Two idlers press on the back of a toothed belt inside a robot's arm, one on each span. Each idler's axle also sets the tension, and this part is that axle.
- Roller: four ball bearings 12 × 24 × 6 side by side, free to turn. Inner rings are Ø15.8 at the face.
- Link: a flat seat with a bore Ø20, 5 mm deep. A countersunk M5 screw comes through the bore's floor from outside the arm.
- The first bearing starts 1.5 mm off the seat.
- A lid lies 28.5 mm from the seat. With it off, a technician adjusts the tension from that side.
- The roller must move ±2 mm across the belt and then stay put.
- The belt presses 640 N sideways at worst.
- 300 a year.

Turning an off-centre axle moves the roller with no slide or bracket. The journal stands 2.5 mm off the axis of a Ø19.96 spigot, which covers the ±2 mm asked for. It is turned from 303 stainless, and the spigot is then milled.

The spigot fills the link's bore and takes the side load there. A 5 mm hexagon socket in the free end turns it, and the M5 screw then draws the spigot onto the bore's floor. The belt tries to turn it back with 640 N × 2.5 mm = 1.6 N m. At 4 kN the screw holds about 0.15 × 4,000 × 7 mm = 4.2 N m.

A Ø14.6 shoulder touches only the first bearing's inner ring. Beyond the fourth bearing an 11.5 mm groove takes a circlip. The end is 28 mm from the seat, 0.5 mm clear of the lid.

The part in CadQuery (millimetres):

```python
"""Eccentric."""

import math
import cadquery as cq

INNER_IDLER = (12, 24, 6)
THROW, ECCENTRIC_SPIGOT, SPIGOT_PROUD, IDLER_SHOULDER = 2.5, 20, 0.5, 14.6
CLIP_GROOVE, CLIP_LAND, KEY_SOCKET, KEY_DRILL = (11.5, 1.1), 1.4, (5.1, 4), (5.2, 5)  # for a DIN 471 circlip 12 x 1, and a 5 mm hexagon key
INNER_ECCENTRIC = dict(bearing=INNER_IDLER, rings=4, stand=1.5, spigot=5, m=5, thread=7.5)
PLAY = 0.04
PITCH = {2: 0.4, 3: 0.5, 4: 0.7, 5: 0.8, 6: 1}


def turned(corners, origin=(0, 0, 0)):
    """A turned piece about the vertical through origin, from corners (diameter, height)."""
    points = [(d / 2, z) for d, z in corners]
    return cq.Workplane("XZ", origin=origin).polyline(points).close().revolve(360, (0, 0, 0), (0, 1, 0))


def drill_point(d):
    return d / 2 * math.tan(math.radians(20))


def clip_seat(bearing, rings, stand, **_):
    return stand + rings * bearing[2]


sizes = INNER_ECCENTRIC

journal, (groove, wide), stand, clip = sizes["bearing"][0], CLIP_GROOVE, sizes["stand"], clip_seat(**sizes)
end = clip + wide + CLIP_LAND

body = turned([(0, SPIGOT_PROUD), (IDLER_SHOULDER, SPIGOT_PROUD), (IDLER_SHOULDER, stand), (journal, stand),
               (journal, clip), (groove, clip), (groove, clip + wide), (journal, clip + wide), (journal, end), (0, end)])
body = body.faces(">Z").edges().chamfer(0.3)

spigot = (
    cq.Workplane("XY", origin=(THROW, 0, -sizes["spigot"]))
    .circle((ECCENTRIC_SPIGOT - PLAY) / 2)
    .extrude(sizes["spigot"] + SPIGOT_PROUD)
)

# tapped hole, up from the bottom of the spigot
m, thread = sizes["m"], sizes["thread"]
core = m - PITCH[m]
drill = thread + 2 * PITCH[m]
tapped = turned([(0, 0), (m, 0), (m, thread), (core, thread), (core, drill), (0, drill + drill_point(core))],
                origin=(THROW, 0, -sizes["spigot"]))

# key socket, down from the end of the journal
d, depth = KEY_DRILL
drilled = turned([(0, 0), (d, 0), (d, -depth), (0, -depth - drill_point(d))], origin=(0, 0, end))
hexagon = (
    cq.Workplane("XY", origin=(0, 0, end))
    .polygon(6, KEY_SOCKET[0] / math.cos(math.radians(30)))
    .extrude(-KEY_SOCKET[1])
)

result = body.union(spigot).cut(tapped).cut(drilled).cut(hexagon)
```
